The drive motors of an underwater crawler sit in a sealed tube ahead of its dry hull. This part is the dry passage for their wires.

- The motor tube is 6061-T6, 120 mm across with a 4 mm wall, and has a 35 mm hole facing the hull.
- The hull's front face stands 64 mm from the tube's axis. Opposite the hole it has a 35 mm bore, 15 mm deep, with a 1 mm lead-in.
- The tube is pushed into place with the wires already drawn through. The joint at the hull must come apart again; the one at the tube need not.
- Wires and their plugs need a clear way of at least 25 mm.
- It must stay tight in sea water at 10 m depth (0.1 MPa).

Yearly need: 12.

One end stays in the tube for good, so I weld it. That calls for the tube's own alloy, 6061, and a plain ring turned from bar. The other end is a plug with a radial O-ring, which seals without screws and lets the tube come away for service.

The outside is 34.8 mm, which leaves 0.1 mm all round in the 35 mm bores. The 28 mm bore gives the wires more than the room asked for and leaves a 3.4 mm wall. The groove is 2.7 mm wide and has a floor diameter of 31.9 mm, so a 2 mm cord is squeezed by 22% in the hull; 1.95 mm of wall remains under it. At 25 mm long, the neck reaches through the tube's curved wall and 14 mm into the hull's bore. The 0.6 mm chamfers ease the entry and protect the wires.

The model, in FreeCAD:

```python
"""Neck. Dry way from the tube into the hull; a motor's plug passes it beside all the other leads.

z = 0 is the end in the tube, 53 mm from the tube's axis; z points to the hull.
"""

import FreeCAD as App
import Part
from FreeCAD import Vector

SPIGOT_PLAY = 0.1
NECK_D = 35
NECK_BORE = 28
NECK_L = 25
NECK_GLAND = 19


def disc(d, z0, z1):
    return Part.makeCylinder(d / 2, z1 - z0, Vector(0, 0, z0))


def groove(d0, d1, z0, z1):
    return disc(d1, z0, z1).cut(disc(d0, z0, z1))


neck = disc(NECK_D - 2 * SPIGOT_PLAY, 0, NECK_L)
neck = neck.cut(disc(NECK_BORE, 0, NECK_L))
neck = neck.makeChamfer(0.6, [e for e in neck.Edges if isinstance(e.Curve, Part.Circle)])
neck = neck.cut(groove(NECK_D - 3.1, NECK_D + 1, NECK_GLAND - 1.35, NECK_GLAND + 1.35))

result = neck
Part.show(result)
```
